- Two of these, one on each side, stand a horizontal steel tube on the top plate of a column.
- Datum: the tube's axis, along x. The tube is 80 mm in diameter and runs from x = -50 to 58.
- The top plate's upper face is 43 mm below the axis. It measures 100 mm along x and reaches 60 mm to each side.
- Each foot gets two M8 bolts, at x = ±11.5 and 50 mm to the side, tightened from above with a hexagon key.
- The load overhangs along x, and a hand can pull at its end: the two bolts of a foot together then hold up to 4.5 kN.
- 2,000 a year.

A flat plate does the job: 6 mm S235, laser cut and welded to the tube. Lying on the top plate, its upper face is 37 mm below the axis, where the round tube is 15.2 mm to the side. The foot starts there, so its upper edge meets the tube along a straight line that is easy to weld from below, where the corner opens at 68°; from above it is a wedge of only 22° under the tube. The weld must fill the edge's full 6 mm, on which the sum below counts, and not stand out below the foot. It ends at 60 mm, flush with the top plate, and uses the plate's full 100 mm along x, since a long foot lowers the bolt forces.

The bolts pull 35 mm from the weld. If they only held the foot down, 4,500 x 35 / (100 x 6² / 6) = 263 N/mm² would pass the yield stress of 235. Tightened, they also press its outer edge on the top plate, which lowers the bending; a load test must confirm it. The two 9 mm holes lie 10 mm outside the tube's widest point, so the key reaches the bolts straight from above.

The part in CadQuery (millimetres):

```python
"""Head foot, on the +y side. Its underside lies on the top plate at z = 0; the tube's axis is at z = 43."""

from math import sqrt
import cadquery as cq

HEAD_D = 80
TOP_W = 100
HEAD_FOOT_T = 6
HEAD_FOOT_DOWN = 37
TOP_D, HEAD_BOLTS = 120, (23, 100)
HEAD_FOOT_Y = sqrt(HEAD_D ** 2 / 4 - HEAD_FOOT_DOWN ** 2)


def corners(dx, dy):
    return [(i * dx / 2, j * dy / 2) for i in (-1, 1) for j in (-1, 1)]


foot = (
    cq.Workplane("XY")
    .center(0, (TOP_D / 2 + HEAD_FOOT_Y) / 2)
    .rect(TOP_W, TOP_D / 2 - HEAD_FOOT_Y)
    .extrude(HEAD_FOOT_T)
    .edges("|Z")
    .fillet(2)
    .faces(">Z")
    .workplane(origin=(0, 0, 0))
    .pushPoints(corners(*HEAD_BOLTS)[1::2])
    .hole(9)
)

result = foot
```
